Close the front end of a delivery robot's welded aluminium chassis tub; 20 a year. Positions are (across from the centreline, height above ground) in mm. Inside, the tub is 354 wide from 93 to 251 high with 3 mm corner radii. Above that its lips, with a 6 mm bend, leave a neck 296 wide up to 270.6, where a deck gasket lands.

The plate takes two 18 mm ultrasonic sensors at (±150, 190) and the inner walls' M5 fixings at (±119, 134). A hatch cover has M5 holes at (±94, 117 and 177), and a board 128 wide must pass behind it. Chain ports of 35 mm at (±122, 222) have covers with M5 holes 26 mm to either side. An air hood at (0, 229.5) has M4 screws on a 50 mm square and a 60 mm round filter, and needs 10 cm² of opening that keeps fingers out. Expect rain, spray and kerb jolts.

The plate is welded into an aluminium tub, so I use 5052-H32, which welds well, 2.5 mm thick. The outline and every opening come from one laser cut, and the plate stays flat. Its outline follows the tub's inside, with 3 mm radii at the outer corners and 6 mm where the neck begins, so the weld gap stays even.

The hatch opening is 168 x 78. It passes the 128 mm board and leaves 10 mm from its side edges to the centres of the cover's studs. All M5 fixings are 5 mm holes for clinched studs, which shut their holes against spray and need no hand behind them. The sensor holes are 18.5, which allows for paint.

The air outlet is seven slots 5 mm wide at a pitch of 8, too narrow for a finger. They are 24 to 56 long, to follow the round filter, and give 14 cm². Powder coating follows the welding, with the studs capped.

The part in FreeCAD (millimetres):

```python
"""Front plate."""

import FreeCAD as App
import Part
from FreeCAD import Vector

PLATE = 3
END_T = 2.5
CLEAR = {3: 3.4, 4: 4.5, 5: 5.5, 6: 6.6, 8: 9}  # clearance holes, ISO 273
STUD_HOLE = 5
PLAY = 0.5  # of a fitting in a cut and powder-coated hole
RAIL = 20
TUB_Z = 90
TUB_H = 164
TUB_W = 360
TUB_LIP = 32
FLOOR_Z, FRAME_Z = TUB_Z + PLATE, TUB_Z + TUB_H
DECK_GAP = 3.4
DECK_Z, COAMING_Y = FRAME_Z + RAIL, TUB_W / 2 - TUB_LIP
COAMING_Z = DECK_Z - DECK_GAP
PORT_Y, PORT_Z, PORT_D = 122, 222, 35
PORT_PITCH = 52
PORT_STUDS = [(s * PORT_PITCH / 2, 0) for s in (-1, 1)]
HATCH_Z = 147
HATCH = (168, 78)
HATCH_STUDS = [(x, y) for x in (-94, 94) for y in (-30, 30)]
OUTLET_Z = 229.5
FAN_HOLES = [(x, y) for x in (-25, 25) for y in (-25, 25)]
GRILLE_W, GRILLE_PITCH, GRILLE = 5, 8, (24, 44, 53, 56, 53, 44, 24)  # slots: 14 cm2 in all
WALL_STUD_Y = 119
WALL_END_Z = 134
SONAR_Y = 150
SONAR_Z = 190
SONAR_D = 18


def corners_at(solid, *points):
    # The upright edges of a plate at the given points
    return [
        e for e in solid.Edges
        if any(e.CenterOfMass.distanceToPoint(Vector(x, y, END_T / 2)) < 0.01 for x, y in points)
    ]


def hole(x, y, diameter):
    return Part.makeCylinder(diameter / 2, END_T, Vector(x, y, 0))


def slot(y, length, width):
    r = width / 2
    a = length / 2 - r
    outline = Part.Wire([
        Part.LineSegment(Vector(-a, y - r, 0), Vector(a, y - r, 0)).toShape(),
        Part.Arc(Vector(a, y - r, 0), Vector(a + r, y, 0), Vector(a, y + r, 0)).toShape(),
        Part.LineSegment(Vector(a, y + r, 0), Vector(-a, y + r, 0)).toShape(),
        Part.Arc(Vector(-a, y + r, 0), Vector(-a - r, y, 0), Vector(-a, y - r, 0)).toShape(),
    ])
    return Part.Face(outline).extrude(Vector(0, 0, END_T))


def grille():
    # Too narrow for a finger; with the holes for a hood's screws
    slots = [
        slot(OUTLET_Z + (k - len(GRILLE) // 2) * GRILLE_PITCH, length, GRILLE_W)
        for k, length in enumerate(GRILLE)
    ]
    return slots + [hole(x, OUTLET_Z + y, CLEAR[4]) for x, y in FAN_HOLES]


def make_rear_plate():
    # Fills an end of the tub up to its rim; y is the height above the ground
    side, lip = TUB_W / 2 - PLATE, FRAME_Z - PLATE
    half = [(side, FLOOR_Z), (side, lip), (COAMING_Y, lip), (COAMING_Y, COAMING_Z)]
    points = [Vector(x, y, 0) for x, y in half + [(-x, y) for x, y in half[::-1]]]
    plate = Part.Face(Part.makePolygon(points + points[:1])).extrude(Vector(0, 0, END_T))
    for (x, y), radius in zip(half, (PLATE, PLATE, 2 * PLATE)):
        plate = plate.makeFillet(radius, corners_at(plate, (x, y), (-x, y)))

    cuts = [hole(x, SONAR_Z, SONAR_D + PLAY) for x in (-SONAR_Y, SONAR_Y)]
    cuts += [hole(x, WALL_END_Z, STUD_HOLE) for x in (-WALL_STUD_Y, WALL_STUD_Y)]
    cuts += [hole(x, HATCH_Z + y, STUD_HOLE) for x, y in HATCH_STUDS]

    w, h = HATCH
    hatch = Part.makeBox(w, h, END_T, Vector(-w / 2, HATCH_Z - h / 2, 0))
    hatch_corners = [(x, HATCH_Z + y) for x in (-w / 2, w / 2) for y in (-h / 2, h / 2)]
    cuts.append(hatch.makeFillet(4, corners_at(hatch, *hatch_corners)))

    for port_x in (-PORT_Y, PORT_Y):
        cuts.append(hole(port_x, PORT_Z, PORT_D))
        cuts += [hole(port_x + x, PORT_Z + y, STUD_HOLE) for x, y in PORT_STUDS]
    return plate.cut(cuts)


# Warm air and the batteries' gas leave just under the deck
result = make_rear_plate().cut(grille())
Part.show(result)
```
